A crack sensor rides along the rail under a carriage plate. Its cable comes up through the sensor's cross member, and this part has to grip that cable and keep water out of the passage.

Datum: the middle of the cross member's flat top.
- The cable, 8 mm thick, comes up through a 16 mm hole at the datum.
- It is held by an M16 gland with an 8 mm threaded shank. The gland's nut is 22 mm across flats and 5 mm high.
- Two M4 threads in the cross member lie 29 mm either side, across the rail. The member is 80 mm wide that way.
- Guide rods with collars 28 mm across stand 60 mm either side along the rail.
- The carriage plate is 90 mm above, and the sensor can rise 15 mm toward it. The gland stands 25 mm high.

Rain and spray. Six a year.

The gland's nut needs a hollow to sit in, and the cross member below has only a 16 mm hole. So the part is a hood, 80 × 46 mm and 26 mm high. A pocket of 36 × 36 mm takes the nut and leaves room round its 25 mm corners. The roof is 4 mm thick, which the gland's 8 mm shank passes with thread left for the nut.

At six a year I print it in PA12 powder. That makes pocket and holes in one go, and the nylon stands water and knocks.

Two 4.5 mm holes run through solid ends with nearly 9 mm of wall on both sides, so long M4 screws press the hood down without bending it. Along the rail it stops 23 mm from the middle, also 23 mm short of the rods' collars. With the gland on top it is 51 mm high, which leaves 24 mm under the plate when the sensor is fully up.

Put together dry, the hood wouldn't keep water out. Its flat foot only lies on the cross member, and the gland's shank has 0.4 mm of play in its 16.4 mm hole, so rain would creep through both joints. So I bed the gland's shoulder in neutral silicone sealant, and run an unbroken 2 mm bead of it round the pocket, on the 5 mm rim and inside the two screws, before the hood is screwed down. Whenever the hood comes off, the old bead is scraped away and a new one laid.

CAD program (CadQuery, mm):

```python
"""Field head. Its X runs inboard; it carries the gland of the probe's cable. Its foot and the gland's shoulder are bedded in sealant"""

import cadquery as cq

FIELD_BRIDGE = (174, 80, 20)
FIELD_HEAD_H = 26
FIELD_HEAD_SCREW = 29
CLEAR = {3: 3.4, 4: 4.5, 5: 5.5, 6: 6.6, 8: 9, 10: 11}
BOTH = (-1, 1)

pocket = cq.Workplane("XY").rect(36, 36).extrude(FIELD_HEAD_H - 4).edges("|Z").fillet(3)

head = (
    cq.Workplane("XY")
    .rect(FIELD_BRIDGE[1], 46)
    .extrude(FIELD_HEAD_H)
    .edges("|Z")
    .fillet(5)
    .cut(pocket)
    .faces(">Z")
    .workplane(origin=(0, 0, 0))
    .hole(16.4)
    .faces(">Z")
    .workplane(origin=(0, 0, 0))
    .pushPoints([(i * FIELD_HEAD_SCREW, 0) for i in BOTH])
    .hole(CLEAR[4])
)

result = head
```
